This is the rotating top of a quadcopter's outrunner motor: it joins the magnet ring, the shaft and the propeller. Measured down from the face on which the propeller sits, the magnet ring (69 mm outside, 66.4 mm bore) begins at 5.5 mm, the upper bearing's inner ring (8 x 11.5 mm) at 7 mm, and the fixed windings, which reach from 16.5 to 30 mm radius, at 6.5 mm. The shaft is 8.02 mm where it is held. Four M3 screws on a 20 mm circle, at 60°, 120°, 240° and 300°, reach 5.5 mm below the face. The propeller lifts with 93 N, takes up to 3 N m and tilts the joint with 9 N m in a fast roll, at up to 6,000 rpm and in rain. 400 a year.

Running true matters most here, so rim, spigot and shaft bore are turned in one chucking from 6061 bar. The hollow and the propeller's threads are then milled.

A boss 27 mm across links the four screws straight to the shaft. The propeller's 9 N m therefore never crosses the thin web, which carries the magnet ring and passes on its torque. The threads run through 6 mm of boss, enough for the screws' 5.5 mm. The 8.00 mm bore grips the shaft with 0.02 mm of interference, and an 11 mm nose touches the bearing's inner ring alone.

Outside the boss the web is 2 mm thick, which leaves 4.5 mm above the windings. A spigot 66.35 mm across and 2 mm deep centres the magnet ring and leaves a thin film for glue. Twelve 1.5 mm vents open the hollow to a groove in the rim. The bell is anodised.

The model, in build123d:

```python
"""Bell. Z points up, and the propeller's face, from which the brief measures down, lies at z = 35."""

import math
from build123d import *

EDGE_BREAK = 0.3
POST_TOP = 28
BEARING_D = 8
ROTOR_BORE = 66.4
BELL_D, BELL_Z, BELL_TOP, BELL_SPIGOT, BELL_GROOVE = 70, 29.5, 35, 2, (30.7, 32.7, 67)
BELL_HOLLOW, BELL_HUB_D, BELL_WEB, BELL_NOSE_D = 62, 27, 2, 11
BELL_VENTS, BELL_VENT_D = 12, 1.5
PROP_SCREW_R = 10
PROP_SCREWS = [(PROP_SCREW_R * math.cos(math.radians(a)), PROP_SCREW_R * math.sin(math.radians(a))) for a in (60, 120, 240, 300)]
BELOW = (Align.CENTER, Align.CENTER, Align.MAX)
CUT = Mode.SUBTRACT


def outline(corners):
    """A closed outline through corners (x, y) or (x, y, radius)."""
    points = [Vector(c[0], c[1]) for c in corners]
    bends = []
    for k, corner in enumerate(corners):
        here, radius = points[k], corner[2] if len(corner) > 2 else 0
        back, on = (points[k - 1] - here).normalized(), (points[(k + 1) % len(points)] - here).normalized()
        half = math.acos(max(-1, min(1, back.dot(on)))) / 2
        run = radius / math.tan(half)
        crown = here + (back + on).normalized() * (radius / math.sin(half) - radius) if radius else None
        bends.append((here + back * run, crown, here + on * run))
    with BuildSketch() as sketch:
        with BuildLine():
            for k, (start, crown, end) in enumerate(bends):
                if (bends[k - 1][2] - start).length > 1e-6:
                    Line(bends[k - 1][2], start)
                if crown is not None:
                    ThreePointArc(start, crown, end)
        make_face()
    face = sketch.sketch.face()
    return face if face.normal_at().Z > 0 else -face


def turned(profile, axis=Axis.Z):
    """The solid of a profile of (radius, station) about the Z or the X axis."""
    with BuildPart() as part:
        revolve(Plane.XZ * outline(profile if axis == Axis.Z else [(p[1], p[0], *p[2:]) for p in profile]), axis)
    return part.part


def polar(radius, angle):
    return radius * math.cos(math.radians(angle)), radius * math.sin(math.radians(angle))


def facing(point, way):
    """The place of a screw or hole whose head looks along way."""
    return Plane(point, z_dir=way).location


SPIGOT_R, SPIGOT_Z = (ROTOR_BORE - 0.05) / 2, BELL_Z - BELL_SPIGOT
BELL_RIM = [(SPIGOT_R - 0.3, SPIGOT_Z), (SPIGOT_R, SPIGOT_Z + 0.3), (SPIGOT_R, BELL_Z), (BELL_D / 2, BELL_Z), (BELL_D / 2, BELL_GROOVE[0]), (BELL_GROOVE[2] / 2, BELL_GROOVE[0]),
            (BELL_GROOVE[2] / 2, BELL_GROOVE[1]), (BELL_D / 2, BELL_GROOVE[1]), (BELL_D / 2, BELL_TOP - 1), (BELL_D / 2 - 1, BELL_TOP)]
BELL_VENT_Z = (BELL_GROOVE[0] + BELL_GROOVE[1]) / 2

under = [(BEARING_D / 2 + 0.3, BELL_TOP), (BEARING_D / 2, BELL_TOP - 0.3), (BEARING_D / 2, POST_TOP), (BELL_NOSE_D / 2, POST_TOP), (BELL_NOSE_D / 2, POST_TOP + 1),
         (BELL_HUB_D / 2, POST_TOP + 1), (BELL_HUB_D / 2, BELL_TOP - BELL_WEB), (BELL_HOLLOW / 2, BELL_TOP - BELL_WEB), (BELL_HOLLOW / 2, SPIGOT_Z)]
with BuildPart() as bell:
    add(turned(BELL_RIM + under))
    rim = bell.edges().filter_by(GeomType.CIRCLE).group_by(SortBy.RADIUS)[-1]
    chamfer(rim.filter_by_position(Axis.Z, BELL_Z, BELL_GROOVE[1]), EDGE_BREAK)
    with Locations(*[(x, y, BELL_TOP) for x, y in PROP_SCREWS]):
        Cylinder(1.5, BELL_TOP - POST_TOP, align=BELOW, mode=CUT)
    with Locations(*[facing((*polar(BELL_D / 2, a), BELL_VENT_Z), (*polar(1, a), 0)) for a in range(15, 360, 360 // BELL_VENTS)]):
        Cylinder(BELL_VENT_D / 2, 5, align=BELOW, mode=CUT)

result = bell.part
```
